- Locates a card's square corner under a corner-rounding punch.
- Datum: punch axis at 0,0; x toward the hand. The card comes from −x.
- Both card edges must run at 45° to x and meet on the punch axis.
- It sits in a slot 1.95 mm high, through a head 18 mm wide. The slot is open at the front (x −8.5) and at both sides. Its flat walls end at x 9.5, where a round root begins.
- A 7.97 mm punch passes through it on the axis.
- Two M2.5 screws come through the slot's upper wall at (6, ±5.2), with 0.2 mm of room each way for setting. About 2 mm of each reaches past the wall.
- A sheet 0.1 mm thick must not slip between this part and the slot.
- Load: cards pushed home by hand.
- Indoors, touched by damp fingers; 50,000 a year.

Stopping 0.1 mm paper sets the thickness: 1.9 mm in a 1.95 mm slot. Strip as supplied varies by about 0.1 mm, so I stamp the part from 2 mm S355 and grind one face. Nickel plating suits damp fingers.

The stop is a 90° V with its apex on the punch axis. To give the card's edges a long bearing, the plate widens to 26 mm at the front and stands 2 mm ahead of the head. That leaves about 9 mm of straight edge on each side.

An 8.6 mm eye at the apex clears the punch by 0.3 mm a side, of which 0.1 mm is left when the plate is moved fully in setting.

The screws thread directly into the plate. At 0.45 mm pitch, 1.9 mm holds four turns, enough to draw a plate that carries only hand pressure. The holes keep about 2 mm of web or more to the eye and to the rear edge, which the stamping die needs. The outer corners have 1 mm radii.

CAD program (FreeCAD, mm):

```python
"""Card guide. Flat, about the punch's axis, where the edges of its square V meet."""

import math

import FreeCAD as App
import Part
from FreeCAD import Vector

GUIDE_T = 1.9
PUNCH_X = -45.5  # the punch's axis on the whole tool's x, which WING and FIXINGS use too
GUIDE_R, GUIDE_EYE = 1, 8.6
WING = [(-56, 13), (-45.5, 13), (-38, 10), (-36.3, 10)]  # x and half the width
FIXINGS = [(-39.5, 5.2), (-39.5, -5.2)]  # the tool's x and z (here y) of two sunk screws that draw the guide onto the slot's upper wall
FIX_D = 2.5

half = [(x - PUNCH_X, w) for x, w in WING]
back = half[0][0]
eye = GUIDE_EYE / 2 / math.sqrt(2)  # x and y at which the V runs into the eye

arc = Part.Arc(Vector(-eye, eye, 0), Vector(GUIDE_EYE / 2, 0, 0), Vector(-eye, -eye, 0))
outline = Part.makePolygon(
    [
        Vector(x, y, 0)
        for x, y in [
            (-eye, -eye),
            (back, back),
            *[(x, -w) for x, w in half],
            *half[::-1],
            (back, -back),
            (-eye, eye),
        ]
    ]
)
guide = Part.Face(Part.Wire([arc.toShape(), *outline.Edges])).extrude(Vector(0, 0, GUIDE_T))

upright = [e for e in guide.Edges if e.BoundBox.ZLength > GUIDE_T / 2]
guide = guide.makeFillet(GUIDE_R, upright)

for x, z in FIXINGS:
    guide = guide.cut(Part.makeCylinder(FIX_D / 2, GUIDE_T + 2, Vector(x - PUNCH_X, z, -1)))

result = guide
Part.show(result)
```
